- Holds the two steel skins of a fire-resisting cabinet, 1 to 1.2 mm thick, apart, and ties them together by welding.
- Twelve a cabinet: four under the floor, two in the sides, two in the back and four in the doors. That makes 36,000 a year.
- Interface: two parallel flat faces, 39 mm apart.
- Tightest place: under the floor, about 375 mm long, with 183 mm from one spacer to the next.
- Worst load: 280 N of compression, from the loaded floor.
- It should lead as little heat as possible from one skin to the other.
- One skin is closed over it last, so that weld is made through the skin.

Heat and welding pull in opposite directions: a wide foot is good for the weld, a thin bridge is good for the fire. A channel gives both. One upright web, 1 mm thick, crosses the 39 mm gap, and two 20 mm flanges lie on the skins. They are easy to hit with an arc spot through the closed skin.

At 340 mm long it fits under the floor. The web carries 280 N over 340 mm2, less than 1 MPa, so nothing thicker than DC01 sheet is needed.

With 36,000 a year, all alike, a stamping tool pays. The part runs across the strip and hangs by the ends of its web until both flanges are formed. It is coated with the cabinet.

The model, in CadQuery:

```python
"""Spacer."""

import cadquery as cq

SHEET = 1
AIR = 39  # between the skins, so that 38 is left at their laps
LAP = 20
SPACER_L = 340
start = -SPACER_L / 2
end = SPACER_L / 2
t = SHEET

result = (
    cq.Workplane("XZ")
    .workplane(offset=start)
    .polyline(
        [
            (LAP, AIR),
            (0, AIR),
            (0, 0),
            (LAP, 0),
            (LAP, t),
            (t, t),
            (t, AIR - t),
            (LAP, AIR - t),
        ]
    )
    .close()
    .extrude(end - start)
    .edges("|Y and >>X[1]")
    .fillet(t)
    .edges("|Y and <X")
    .fillet(2 * t)
)
```
